- Holds PCR vessels and takes them from 4 to 99 °C, heating at 2.5 K/s.
- Datum: centre of the underside, z up.
- 0.2 mL tubes and plates: 12 x 8 at 9 mm pitch, 17° cones, 5.6 mm mouth. At least 60 tubes of 0.5 mL without swapping blocks: 17° cones, 6.4 mouth, 11.5 deep.
- A plate's skirt, 127.76 x 85.48 outside, surrounds the wells.
- Six 30 mm modules below at x 0 and ±36, y ±18; an M3 screw enters 4.9 mm at each centre.
- Sensors, 2 mm, 4 deep: x −40.5, 4.5, 40.5, y 0. Dowels, 2.5 mm, 5.5 deep: x ±49.5, y 0.
- Leads and fuses along y ±36.5, x −49 to 49, reach up to 1.45 mm in.
- Seals: 2 mm O-ring round the foot in a recess 121.2 x 91.2, z 0 to 2.3; gasket below, window 110 x 79.
- Lid force up to 250 N; 70% ethanol; 1,500 a year.

Both tube sizes must fit one block, so the 0.5 mL cones go between the 0.2 mL ones. That gives 11 x 7 = 77 places, less six over the clamp screws: 71. Diagonal neighbours are 6.36 mm apart and their mouth radii add up to 6.0, which leaves a 0.36 mm web. I mill it from 6061-T6, which conducts well.

The height is 14 mm: the 11.5 mm cone and 2.5 of floor. More metal would slow it. At about 230 g it stores 206 J/K, and 2.5 K/s already takes 515 W. Each 0.2 mL cone ends in a 3 mm relief, so the tube seats on its flank and not on its tip.

The wells fill a 108 x 72 field that goes inside the plate's skirt. A 118 x 88 flange leaves 1.6 mm for the 2 mm O-ring, a 20% squeeze. Two trenches, 1.5 deep, clear leads and fuses and end at the gasket's inner edge. The sensor pockets lie midway between wells, with 1.3 mm of metal left.

CAD program (CadQuery, mm):

```python
"""Block."""

from math import cos, radians, sin, tan
import cadquery as cq

DECK_Z = 196
PITCH = 9
CONE = 17
SMALL_WELL, LARGE_WELL, TIP_D = (5.6, 10.1), (6.4, 11.5), 3  # mouth and depth for 0.2 and 0.5 mL
FIELD, FLANGE, BLOCK_H, BLOCK_R = (108, 72), (118, 88, 2.5), 14, 4
MODULE_T = 3.6
FOIL = 0.2
MODULES = [(x * 4 * PITCH, y * 2 * PITCH) for x in (-1, 0, 1) for y in (-1, 1)]
WELLS = [((i - 5.5) * PITCH, (j - 3.5) * PITCH) for i in range(12) for j in range(8)]
LARGE_WELLS = [at for i in range(-5, 6) for j in range(-3, 4) if (at := (i * PITCH, j * PITCH)) not in MODULES]
SENSORS = [(x * PITCH, 0) for x in (-4.5, 0.5, 4.5)]
SENSOR_DEEP = 4
POCKET_D = 2.8
DOWELS = [(x * PITCH, 0) for x in (-5.5, 5.5)]
DOWEL_Z = (-4.5, 9.5)
TRENCH_Y, TRENCH = 36.5, (104, 6, 1.5)  # room for the modules' leads and the thermal fuses
BLOCK_Z = DECK_Z + MODULE_T + 2 * FOIL
DOWEL_DEEP = DECK_Z + DOWEL_Z[1] + 0.5 - BLOCK_Z


def slope(angle):
    return tan(radians(angle))


def box(x, y, z, r):
    """A block that stands on z = 0, with round upright edges."""
    return cq.Workplane("XY").box(x, y, z, centered=(True, True, False)).edges("|Z").fillet(r)


def pins(places, h, d):
    """Round holes from z = 0 up to h."""
    return cq.Workplane("XY").pushPoints(places).circle(d / 2).extrude(h)


def well(mouth, deep, relief):
    """The cone that a tube seats in; it ends in a relief for the tube's tip, or in a round."""
    floor, tip = mouth / 2 - deep * slope(CONE / 2), TIP_D / 2
    profile = cq.Workplane("XZ").moveTo(0, 0).lineTo(mouth / 2, 0)
    if relief:
        profile = profile.lineTo(tip, (tip - mouth / 2) / slope(CONE / 2)).lineTo(tip, -deep)
    else:
        lean = radians(CONE / 2)
        t = tip * slope(45 - CONE / 4)  # from the sharp corner to the ends of the round
        profile = profile.lineTo(floor + t * sin(lean), -deep + t * cos(lean)).tangentArcPoint(
            (floor - t, -deep), relative=False
        )
    return profile.lineTo(0, -deep).close().revolve(360, (0, 0, 0), (0, 1, 0))


def make_block():
    block = box(*FLANGE, BLOCK_R).union(box(*FIELD, BLOCK_H, BLOCK_R))
    for places, hollow in ((WELLS, well(*SMALL_WELL, True)), (LARGE_WELLS, well(*LARGE_WELL, False))):
        block = block.cut(
            cq.Workplane("XY", origin=(0, 0, BLOCK_H)).pushPoints(places).eachpoint(hollow.val(), True)
        )
    long, wide, deep = TRENCH
    trenches = cq.Workplane("XY").pushPoints([(0, -TRENCH_Y), (0, TRENCH_Y)]).slot2D(long, wide).extrude(deep)
    return (
        block.cut(trenches)
        .cut(pins(MODULES, 6, 3))
        .cut(pins(MODULES, 8, 2.5))
        .cut(pins(SENSORS, SENSOR_DEEP + 0.5, POCKET_D))
        .cut(pins(DOWELS, DOWEL_DEEP, POCKET_D))
    )


result = make_block()
```
